When a pool cleaner is lifted out, the water inside has to run out through six windows low in each long wall. In the pool, the pump's suction of about 5 kPa must not draw dirty water in through them. Design the valve for one wall, fitted on the outside.

Heights are above the pool floor. The windows are 25 wide and 22 high, from 42 to 64 mm, at 31 mm pitch about the middle. Above them, at 73 mm, stand seven pegs of 3 mm at the same pitch, 4 mm long. A batten 11 mm high and 2 mm thick is cemented on the pegs, over your part. An edge strip ends at 32 mm, a lip starts at 80 mm, and the side rims are 225 mm apart. Chlorinated water and sun; 60,000 a year.

Suction acts inward and draining water pushes outward, so a soft flap on the outside works as a valve with no hinge or spring. I die cut it from flexible PVC sheet; a flat outline needs no mould.

It is 206 x 45 mm and covers the windows with 13 mm to spare at the ends and 8 mm below, so it still seals if it hangs a little crooked. It ends 2 mm above the edge strip and 1 mm under the lip.

At 1.5 mm thick it leaves the batten its full 2 mm on the 4 mm pegs. Suction puts under 3 N on each window (0.005 N/mm² x 550 mm²), and the sheet only has to span 22 mm there. Seven 3.3 mm holes drop over the pegs. The flap bends along the batten's lower edge, above the windows. The corners have a 2 mm radius.

CAD program (CadQuery, mm):

```python
"""Drain flap."""

import cadquery as cq

FLAP_X, FLAP_Z, FLAP_T, FLAP_R = 103, (34, 79), 1.5, 2
PEG_Z = 73
PEG_PITCH = 31
PEG_HOLE = 3.3
PEGS = [(k * PEG_PITCH, PEG_Z) for k in range(-3, 4)]

flap = (
    cq.Workplane("XY")
    .center(0, sum(FLAP_Z) / 2)
    .rect(2 * FLAP_X, FLAP_Z[1] - FLAP_Z[0])
    .extrude(FLAP_T)
    .edges("|Z")
    .fillet(FLAP_R)
)
pegs = cq.Workplane("XY").pushPoints(PEGS).circle(PEG_HOLE / 2).extrude(FLAP_T)

result = flap.cut(pegs)
```
